When someone lifts the robot, its wheel must not fall out of the fork, even with the nut slack. This washer sees to that.

It lies between z = 41.5 and 44 on the wheel's axle, measured from the wheel's middle. The axle is 14 mm across there, with vertical flats 12 mm apart. Inside it is a plain washer 25 mm across; outside it is the fork plate, 5 mm thick. The plate's slot opens downward. Above the slot it has a window 9 mm wide, from 13 to 18 mm above the axle's centre. The nut's flange, 26 mm across, bears on the plate's far side, so nothing may stick out there.

The wheel weighs 2.95 kg; allow for jolts of 10 g. The clamp load is 16 kN. Wet floors, 20,000 a year.

A washer that is keyed to the axle and hooked into the window needs no extra piece. It is stamped from 2.5 mm S355MC, then zinc plated. This cold-forming grade takes the hook's tight bend, where plain structural S355 might crack, and is strong enough.

The hook is 8 mm wide, which leaves 0.5 mm each side in the window. It stands between 15 and 17.5 mm from the axle's centre. Its inside bend of 2 mm radius starts at 13 mm, level with the window's lower edge. The hook reaches 4.5 mm into the 5 mm plate, so it stays clear of the nut.

A 10 g jolt pulls with 290 N. At worst the wheel hangs on the hook's tip, with an arm of 5.75 mm: 290 × 5.75 / 8.3 mm³ = 201 MPa, against a yield of 355.

The disc is 26 mm across, like the nut's flange, so the plate is clamped evenly. The hole, 12.2 mm between its flats, keeps the hook upright.

The part in FreeCAD (millimetres):

```python
"""Tab washer. Keyed on the flats. The fork goes between it and the nut, and takes the torque on the flats; the hook keeps the axle in the fork's slot.

z = 0 is the face on the plain washer, 41.5 mm from the wheel's middle; +Z points to the fork plate, and +Y up.
"""

import math

import FreeCAD as App
import Part
from FreeCAD import Vector

THREAD_D = 14
FLATS = 12
WASHER_PLAY = 0.2
TAB_WASHER_D, TAB_WASHER_T = 26, 2.5
HOOK_W, HOOK_R, HOOK_BEND_R, HOOK_HIGH = 8, 15, 2, 7


def flatted_hole(height):
    width = FLATS + WASHER_PLAY
    round_hole = Part.makeCylinder((THREAD_D + WASHER_PLAY) / 2, height)
    return round_hole.common(Part.makeBox(width, 2 * THREAD_D, height, Vector(-width / 2, -THREAD_D, 0)))


t = TAB_WASHER_T
x = HOOK_W / 2
bend_y, bend_z = HOOK_R - HOOK_BEND_R, t + HOOK_BEND_R  # the bend's axis

# The flat part: the disc, and the root of the hook up to the bend
r = TAB_WASHER_D / 2
root_y = math.sqrt(r**2 - x**2)
right, left = Vector(x, root_y, 0), Vector(-x, root_y, 0)
right_end, left_end = Vector(x, bend_y, 0), Vector(-x, bend_y, 0)
plate = Part.Face(Part.Wire([
    Part.Arc(left, Vector(0, -r, 0), right).toShape(),
    Part.makeLine(right, right_end),
    Part.makeLine(right_end, left_end),
    Part.makeLine(left_end, left),
])).extrude(Vector(0, 0, t))

# The hook, from the start of the bend
c = math.sqrt(0.5)
outer_r = HOOK_BEND_R + t
outer_start = Vector(-x, bend_y, 0)
outer_mid = Vector(-x, bend_y + outer_r * c, bend_z - outer_r * c)
outer_end = Vector(-x, HOOK_R + t, bend_z)
outer_top = Vector(-x, HOOK_R + t, HOOK_HIGH)
inner_top = Vector(-x, HOOK_R, HOOK_HIGH)
inner_end = Vector(-x, HOOK_R, bend_z)
inner_mid = Vector(-x, bend_y + HOOK_BEND_R * c, bend_z - HOOK_BEND_R * c)
inner_start = Vector(-x, bend_y, t)
hook = Part.Face(Part.Wire([
    Part.Arc(outer_start, outer_mid, outer_end).toShape(),
    Part.makeLine(outer_end, outer_top),
    Part.makeLine(outer_top, inner_top),
    Part.makeLine(inner_top, inner_end),
    Part.Arc(inner_end, inner_mid, inner_start).toShape(),
    Part.makeLine(inner_start, outer_start),
])).extrude(Vector(HOOK_W, 0, 0))

washer = plate.cut(flatted_hole(t)).fuse(hook).removeSplitter()

result = washer
Part.show(result)
```
